Design the lower half of a five-pole load plug, 45,000 a year. It carries the contacts and plugs into a board header.

- Origin: middle of the header's opening, at its rim; z up.
- Header: opening 6.4 x 25.9 mm (x, y), 9 deep, its two +x corners bevelled 1.4 mm. Pin collars reach z = −8. An outside ledge has its edge at x = 4.8, z = −3.3; its underside falls inward at 31°.
- Contacts at y = 0, ±5.08, ±10.16: frames 4 mm wide, z 0.8 to 13.7, x −2.2 to 8.75 (6.5 below z = 4.2). Their forks, 0.6 x 3.5 mm at x = −1.9, z = 0.8, reach z = −7.7 and must centre themselves on the pins.
- Cover: inside 12.1 x 25 mm about x = 2.95; above z = 9.4 only x 1.7 to 8.9; ceiling 13.8. 1.3 mm holes in both long sides at z = 3, beside each contact.
- Pulled off by the cover, by hand, at 10 to 50 N, repeatedly.
- 24 V, dry, V0.

The hooks decide the material: they flex each time the plug comes off. PA6 V0 is tough enough and meets the flammability class. At 45,000 a year, a mould with slides for hooks and studs pays.

- **Nose:** 6.2 x 25.7 mm, 0.1 mm clear all round. It is 7.9 mm long and stops just above the pin collars. Two 1.4 mm bevels prevent reversed fitting.
- **Hooks:** two, 2.6 mm wide and 0.7 mm thick at the root, catch 0.3 mm under the ledge. Their 30° faces cam off under a pull. Strain is about 1.5 × 0.7 × 0.3 / 3.5² = 2.6 %. The release force is to be tested.
- **Floor:** 0.8 mm thick, with slots of 0.8 x 3.8 mm. The forks float in them by at least the nose's play, so the pins align them.
- **Walls:** four, 0.8 mm thick tapering to 0.6 mm, part the poles right up to the cover's ceiling. The cover closes the ends.
- **Studs:** six, 1 mm across and ramped on top, snap into the cover away from its stiff corners. Shared evenly, 50 N gives 50 / (6 × 0.79) = 11 MPa in shear.

The model, in FreeCAD:

```python
"""Plug body."""

import FreeCAD as App
import Part
from FreeCAD import Vector
from math import radians, sqrt, tan

DRAFT = 0.5
PLAY = 0.3
LEAD_IN = 0.3
POLES, POLE_PITCH = 5, 5.08
POLE_YS = [(2 - k) * POLE_PITCH for k in range(POLES)]
HEADER_H = 12
LEDGE_X = 4.8
LEDGE_Z = 8.7
PIN_X = -1.8
NOSE_W, NOSE_L, NOSE_H, NOSE_KEY = 6.2, 25.7, 7.9, 1.4
PLUG_LEFT = -3.8
PLUG_RIGHT = 9.7
PLUG_L = 26.6
BODY_W, BODY_L, BODY_H, BODY_RIM, BODY_PLAY = 11.9, 24.8, 9.4, 4.2, 0.2
FLOOR_H, CEILING, CHAMBER = 0.8, 13.8, 4.25
PLUG_X, PLUG_W = (PLUG_LEFT + PLUG_RIGHT) / 2, PLUG_RIGHT - PLUG_LEFT
EYE_Z = 3
STUD_D, STUD_L = 1, 0.5
HOOK_Y = 8.5
HOOK_W = 2.6
HOOK_BARB = 0.3
HOOK_CATCH = LEDGE_Z - HEADER_H - 0.2
PUSHER_X = 2.75
PUSHER_T = 1.8
CONTACT_T = 0.6
CONTACT_W = 4
CONTACT_X = -1.6


def symmetric(half):
    """A closed outline from its right half."""
    return half + [(-u, v) for u, v in reversed(half) if u]


def polygon(points):
    """A face from its corner points."""
    return Part.Face(Part.makePolygon(points + points[:1]))


def outline(corners, y):
    """An upright face at y from its corners (x, z)."""
    return polygon([Vector(x, y, z) for x, z in corners])


def plan(width, depth, z, key=0):
    """The corner points of a rectangle at height z; key bevels its two right corners."""
    w, d = width / 2, depth / 2
    if key:
        corners = [(-w, -d), (w - key, -d), (w, key - d), (w, d - key), (w - key, d), (-w, d)]
    else:
        corners = [(-w, -d), (w, -d), (w, d), (-w, d)]
    return [Vector(x, y, z) for x, y in corners]


def block(width, depth, z, rise, places=((0, 0),), key=0):
    """Drafted blocks or pockets from height z; key bevels their two right corners."""
    inset = abs(rise) * tan(radians(DRAFT))
    near = plan(width, depth, z, key)
    # the bevels lean in by the draft angle too
    far = plan(width - 2 * inset, depth - 2 * inset, z + rise, key and key - (2 - sqrt(2)) * inset)
    faces = [polygon(near), polygon(far)]
    for k in range(len(near)):
        faces.append(polygon([near[k - 1], near[k], far[k], far[k - 1]]))
    solid = Part.Solid(Part.makeShell(faces))
    return [solid.translated(Vector(x, y, 0)) for x, y in places]


def cover_room(play=BODY_PLAY):
    """The inside of the plug's cover, stepped up over pushers and springs; without play, the body's outside."""
    slack = play - 2 * BODY_H * tan(radians(DRAFT))
    left, right = PUSHER_X - (PUSHER_T + PLAY) / 2 + BODY_PLAY - play, PLUG_X + (BODY_W + slack) / 2
    room = block(BODY_W + play, BODY_L + play, 0, BODY_H, [(PLUG_X, 0)])[0]
    step = block(right - left, BODY_L + slack, BODY_H, CEILING - BODY_H, [((left + right) / 2, 0)])[0]
    return room.fuse(step).removeSplitter()


taper = 2 * (CEILING - FLOOR_H) * tan(radians(DRAFT))
chambers = [(PLUG_X, y) for y in POLE_YS + [-BODY_L / 2, BODY_L / 2]]

# ramped studs for the cover's eyes, away from its stiff corners
stud_span = BODY_W + 2 * STUD_L
ramps = symmetric([(BODY_W / 2 + STUD_L + 0.3, EYE_Z - 0.6), (BODY_W / 2, EYE_Z + 0.6)])
ramp = outline([(PLUG_X + x, z) for x, z in ramps], -PLUG_L / 2).extrude(Vector(0, PLUG_L, 0))
studs = []
for y in POLE_YS[1:-1]:
    stud = Part.makeCylinder(STUD_D / 2, stud_span, Vector(PLUG_X - stud_span / 2, y, EYE_Z), Vector(1, 0, 0))
    studs.append(stud.common(ramp))

body = cover_room(play=0).fuse(studs).removeSplitter()
for width, low in ((2 * (PLUG_X - CONTACT_X + CONTACT_T) + BODY_PLAY, FLOOR_H), (PLUG_W, BODY_RIM)):
    body = body.cut(block(width + taper, CHAMBER + taper, CEILING, low - CEILING, chambers)).removeSplitter()

nose = block(NOSE_W, NOSE_L, 0, -NOSE_H, key=NOSE_KEY)[0]
nose = nose.makeChamfer(LEAD_IN, [e for e in nose.Edges if abs(e.CenterOfMass.z + NOSE_H) < 1e-6])
body = body.fuse(nose).removeSplitter()
body = body.cut(block(3.4, CONTACT_W, -NOSE_H, NOSE_H, [(PIN_X + 1, y) for y in POLE_YS])).removeSplitter()

slot_w, slot_l = CONTACT_T + BODY_PLAY, 3.8
slots = [
    Part.makeBox(slot_w, slot_l, FLOOR_H, Vector(CONTACT_X - CONTACT_T / 2 - slot_w / 2, y - slot_l / 2, 0))
    for y in POLE_YS
]
body = body.cut(slots).removeSplitter()

knee = LEDGE_Z - HEADER_H
hook = [(0, 0.4), (0, 0), (0.7, 0), (0.05, knee), (-HOOK_BARB, HOOK_CATCH), (0.1, -4.5), (0.5, -4.5), (0.6, knee), (1.4, 0), (2, 0), (2, 0.4)]
arm = outline([(LEDGE_X + dx, z) for dx, z in hook], -HOOK_W / 2).extrude(Vector(0, HOOK_W, 0))
roots = [Vector(LEDGE_X + dx, 0, 0) for dx in (0.7, 1.4)]
arm = arm.makeFillet(0.3, [e for e in arm.Edges if any(e.CenterOfMass.distanceToPoint(p) < 1e-6 for p in roots)])
body = body.fuse([arm.translated(Vector(0, y, 0)) for y in (-HOOK_Y, HOOK_Y)]).removeSplitter()

result = body
Part.show(result)
```
